An arm is wanted that holds a small gear motor, shaft down, beside a post, so that an operator can hold a tube up to it from below.

Zero is the motor's axis and its upper face. The motor is 50 mm across and has three M4 threads, 8 mm deep, on a 38 mm circle at 60, 180 and 300 degrees. The post's axis lies at x = 76 mm. It ends in a neck, 11 mm across, whose top is 3 mm above zero; a single M6 screw goes down through the neck into the post.

The hand pushes with up to 50 N in any direction at the mouth of the socket that the shaft carries, 78.5 mm below zero, and the motor's torque stays under 0.6 N m. Nothing limits the room above. Drips and alcohol are normal. Volume: 50 a year.

A push of 50 N at 76 mm is a small load, so the arm is shaped around its screws and milled from one 6061 block, then tumbled and anodised.

A round head, 76 mm across and 13.5 mm thick, covers the motor. A bar 22 mm wide and 15 mm thick runs from it to the post, with 15 mm radii where they meet. The underside is cut back by 3 mm at the post end to sit on the higher neck. There 22 by 12 mm remain. An upward push bends them with 50 × 70.5 / 528 = 6.7 MPa. A slanting push also has the 87.5 mm down to the socket's mouth as a lever, 112.4 mm in all: 50 × 112.4 / 528 = 10.6 MPa, where 6061-T6 yields at about 275.

All screw heads are sunk from above. The M4 seats leave 9 mm of arm, so a 16 mm screw enters the motor by 7 of its 8 mm. The M6 head sinks 7 mm.

One screw must also stop the arm from swinging. At 8 kN its friction on the neck holds about 5 N m. The push and the motor's torque together come to 3.8 + 0.6 = 4.4 N m, which leaves little to spare, so it needs full torque and threadlocker.

The part in CadQuery (millimetres):

```python
"""Top arm."""

import cadquery as cq

CLEARANCE = {2.5: 2.9, 3: 3.4, 4: 4.5, 5: 5.5, 6: 6.6, 8: 9}
COUNTERBORE = {2.5: 5, 3: 6.5, 4: 8, 5: 9.5, 6: 11}
TOP_ARM_T = 15
TOP_ARM_W = 22
TOP_ARM_HEAD = 76
CAPPER_REACH = 76
TOP_ARM_STEP, NECK_REBATE, CAPPER_SINK = 1.5, 3, 6


def make_bar(thickness):
    return (
        cq.Workplane("XY")
        .box(CAPPER_REACH + 11, TOP_ARM_W, thickness, centered=(False, True, False))
        .edges("|Z")
        .fillet(2)
    )


def make_top_arm():
    head_t = TOP_ARM_T - TOP_ARM_STEP
    arm = (
        cq.Workplane("XY")
        .circle(TOP_ARM_HEAD / 2)
        .extrude(head_t)
        .union(make_bar(head_t))
        .edges("|Z")
        .edges("<X")
        .fillet(15)
        .union(make_bar(TOP_ARM_T))
    )
    rebate = (
        cq.Workplane("XY")
        .center(CAPPER_REACH + 1, 0)
        .rect(TOP_ARM_W + 2, TOP_ARM_HEAD)
        .extrude(NECK_REBATE)
    )
    return (
        arm.cut(rebate)
        .copyWorkplane(cq.Workplane("XY", origin=(0, 0, TOP_ARM_T)))
        .pushPoints([(CAPPER_REACH, 0)])
        .cboreHole(CLEARANCE[6], COUNTERBORE[6], 7)
        .copyWorkplane(cq.Workplane("XY", origin=(0, 0, TOP_ARM_T)))
        .polarArray(38 / 2, 60, 360, 3)
        .cboreHole(CLEARANCE[4], COUNTERBORE[4], CAPPER_SINK)
    )


result = make_top_arm()
```
